- A transport cap that keeps dust off the pins of a motor's power receptacle until the cable is plugged in.
- It goes over a round metal shell with a 1 3/8-18 UNEF thread, 34.9 mm outside, which stands 19 mm above its square flange.
- Four M3 pan-head screws hold the flange, on a 31.75 mm square. Their heads are 5.6 mm across and stand 3.2 mm above it, washers included.
- Pushed on and pulled off by hand, without tools; it must stay on in the carton.
- It may stand up to 45 mm above the flange.
- Indoor storage and transport only, no pressure or immersion.
- 12,000 a year.

Hand fitting over a thread asks for a part that stretches, so the cap is soft TPE, injection-moulded and parted at its rim. It grips by size alone: the bore is about 33.7 mm on a 34.9 thread, 0.6 tight on the radius. That stretches the wall by 0.6/16.85, or 3.6%, which a hand can manage.

The mouth opens to 35.5 mm, so the cap finds the shell before it starts to grip. Above it the bore narrows slightly toward the top, and the core draws straight out. The wall is 1.7 mm at the side and 1.5 at the crown.

The rim stops 1 mm above the flange, between the screw heads: opposite heads leave 39.3 mm, and the stretched cap is about 38.2 mm across there. The closed end is domed and clears the top of the shell, and the whole cap is 25.6 mm tall.

The model, in CadQuery:

```python
"""Power cap. The rim is at z = 0, 1 mm above the receptacle's flange, and the closed end is up."""

import cadquery as cq

POWER = (41.3, 31.75, 34.9, 32)
SHELL_H = 19
CAP_WALL, CAP_LIFT, CAP_CROWN, CAP_TIGHT = 1.5, 1, 6.1, 0.6  # wall and grip


def section(corners):
    """A half section (radius, z), to be revolved about Z, through corners (x, y) or (x, y, radius)."""
    points = [corner[:2] for corner in corners]
    sketch = cq.Sketch().polygon(points + points[:1])
    for x, y, *radius in corners:
        if radius:
            corner = cq.selectors.NearestToPointSelector((x, y, 0))
            sketch = sketch.reset().vertices(corner).fillet(radius[0])
    return sketch.reset()


thread = POWER[2]

r, h, w = thread / 2 - CAP_TIGHT, SHELL_H - CAP_LIFT, CAP_WALL
profile = section([
    (r + CAP_TIGHT + 0.3, 0),
    (r + w + 0.35, 0),
    (r + w + 0.15, h + w + 1.8, 5.5),
    (2.5, h + CAP_CROWN + w, 10),
    (0, h + CAP_CROWN + w),
    (0, h + CAP_CROWN),
    (2.3, h + CAP_CROWN, 8.5),
    (r - 0.05, h + 2.1, 4),
    (r + 0.15, 1.5),
])
cap = cq.Workplane("XZ").placeSketch(profile).revolve(360, (0, 0, 0), (0, 1, 0))

result = cap
```
